- Connects an M12 threaded rod to the sliding bar that tensions a rubber track.
- Datum: the rear face of an upright lug on the bar, 15 mm wide. The part is fixed there.
- The rod stands square to that face, on its centre line and 14 mm below the lug's top. It screws in 13 mm and is held with thread lock.
- The beam's top face lies 22 mm below the rod's axis, and the part passes over it.
- With the bar fully back, the face of a nut on the rod comes to 25.2 mm from the datum.
- The rod pushes with 1.9 kN.
- Wet, muddy surroundings. 100 a year.

Length is the tight dimension. The nut comes within 25.2 mm of the lug, so the socket is 25 mm long and uses nearly all of it.

Inside that length, the M12 thread is 16 mm deep, which takes the rod's 13 mm with some to spare. The drill goes to 20 mm and its point to about 23, so the weld end stays closed and no spatter reaches the thread.

The outside is 18 mm bright bar, left at its stock diameter. It leaves 3 mm round the thread, stays below the lug's top and clears the beam by 13 mm. It stands 1.5 mm proud of the lug on each side.

S355 welds well, and the 1.9 kN is small for 13 mm of thread. The lathe faces, chamfers, drills and taps the piece.

CAD program (CadQuery, mm):

```python
"""Rod socket."""

from math import radians, tan
import cadquery as cq

LEAD_IN = 0.5
ROD_M = 12
SOCKET_D, SOCKET_L, SOCKET_THREAD, SOCKET_DRILL = 18, 25, 16, 20  # the rod's thread in its socket
PITCH = {4: 0.7, 8: 1.25, 12: 1.75, 14: 2}


def drill_point(d):
    return d / 2 / tan(radians(59))


def tapped_hole(m, thread, drill):
    """A blind tapped hole that goes down from z = 0."""
    core = m - PITCH[m]
    profile = [
        (0, 0),
        (m / 2, 0),
        (m / 2, -thread),
        (core / 2, -thread),
        (core / 2, -drill),
        (0, -drill - drill_point(core)),
    ]
    return cq.Workplane("XZ").polyline(profile).close().revolve(360, (0, 0), (0, 1))


socket = (
    cq.Workplane("XY")
    .circle(SOCKET_D / 2)
    .extrude(SOCKET_L)
    .faces("<Z or >Z")
    .edges()
    .chamfer(LEAD_IN)
)

result = socket.cut(tapped_hole(ROD_M, SOCKET_THREAD, SOCKET_DRILL).translate((0, 0, SOCKET_L)))
```
